One low key of a contrabass clarinet has its pad on the bottom bend, below the lower end of the key's rod. A bent wire stalk carries the pad's cup. Design the link from rod to stalk.

- Rod: 5 mm across. Stalk: 4 mm wire. They are parallel here, 10 mm apart.
- The rod ends 2.45 mm below the link's middle plane, and a post follows directly, so the link can be at most 4.5 mm thick.
- The pad closes with up to 5 N, square to the rod, about 36 mm below the link and 32 mm to the side of the rod's axis.
- The link must not slip on either part, even after years of playing.
- 20 are needed each year.

The pad's force acts below the link and to its side, so it twists it by about 5 × 36 = 180 N·mm and bends it by about 5 × 32 = 160 N·mm. A web 4 mm wide and 2.5 mm thick takes both together at about 60 MPa, which nickel silver can bear.

The link is cut from 2.5 mm plate and stays clear of the post below. Each end is a round eye with about 1.2 mm of metal round its hole: 7.5 mm across for the rod, 6.5 mm for the stalk. The holes are 5.1 and 4.1 mm, which leaves 0.05 mm all round for silver brazing. A brazed joint can't work loose as a set screw could.

The key is plated after brazing.

CAD program (FreeCAD, mm):

```python
"""Crank 10."""

import FreeCAD as App
import Part
from FreeCAD import Vector

GAP = 0.05
ROD_D = 5
ARM_T = 2.5
ARM_W = 4
HUB_D = 7.5
PIN_D = 4


def eye(arm, at, pin=ROD_D):
    """Adds a hub with a brazing gap round its rod or pin."""
    base = Vector(at[0], at[1], -ARM_T / 2)
    hub = Part.makeCylinder(pin / 2 + (HUB_D - ROD_D) / 2, ARM_T, base)
    hole = Part.makeCylinder(pin / 2 + GAP, ARM_T, base)
    return arm.fuse(hub).cut(hole)


def make_crank(length):
    """A finger with an eye for a pin."""
    arm = Part.makeBox(length, ARM_W, ARM_T, Vector(0, -ARM_W / 2, -ARM_T / 2))
    arm = eye(arm, (0, 0))
    return eye(arm, (length, 0), PIN_D).removeSplitter()


result = make_crank(10)
Part.show(result)
```
